A drone's landing leg plugs into a round aluminium socket, 24 mm outside, and an M3 × 10 wing screw keeps it there. The screw threads into the 3 mm socket wall and must reach through the leg's 2.5 mm wall behind it, 28 mm from the socket's mouth. This part gives the screw's 7 mm wide foot a flat seat on the round socket. The socket is straight for 41 mm from its mouth, then bends. The screw is turned by hand, often in the field, in sun and rain. The fleet takes 120 a year.

The screw's length sets the seat. With the seat 16 mm from the socket's axis, a 10 mm screw ends 6 mm from the axis, just through the leg's inner wall at 6.5.

The part is a ring, 28 mm outside and 24.2 mm inside, glued on the socket. It is 14 mm high, so it stays on the straight length. A block across it, 10 mm wide, gives the flat seat for the 7 mm foot; a second flat lies opposite. A 3.4 mm hole lets the screw through to the metal thread, so no plastic thread wears out.

I print it in ASA for outdoor use, on end and solid, since the screw squeezes it.

The model, in CadQuery:

```python
"""Leg collar. Rings the elbow's socket, and gives the wing screw a flat seat."""

import cadquery as cq

CLEAR = {2.5: 2.9, 3: 3.4, 4: 4.5, 5: 5.5, 6: 6.6}  # ISO 273 clearance holes
PRINT_FIT = 0.2  # play of a printed socket
ELBOW_D = 24
LEG_COLLAR_D, WING_SEAT = 28, 16

seats = cq.Workplane("XY").box(2 * WING_SEAT, 10, 14).edges("|Z").fillet(1)

result = (
    cq.Workplane("XY")
    .circle(LEG_COLLAR_D / 2)
    .extrude(7, both=True)
    .union(seats)
    .cut(cq.Workplane("XY").circle((ELBOW_D + PRINT_FIT) / 2).extrude(7, both=True))
    .cut(cq.Workplane("YZ").circle(CLEAR[3] / 2).extrude(WING_SEAT))
)
```
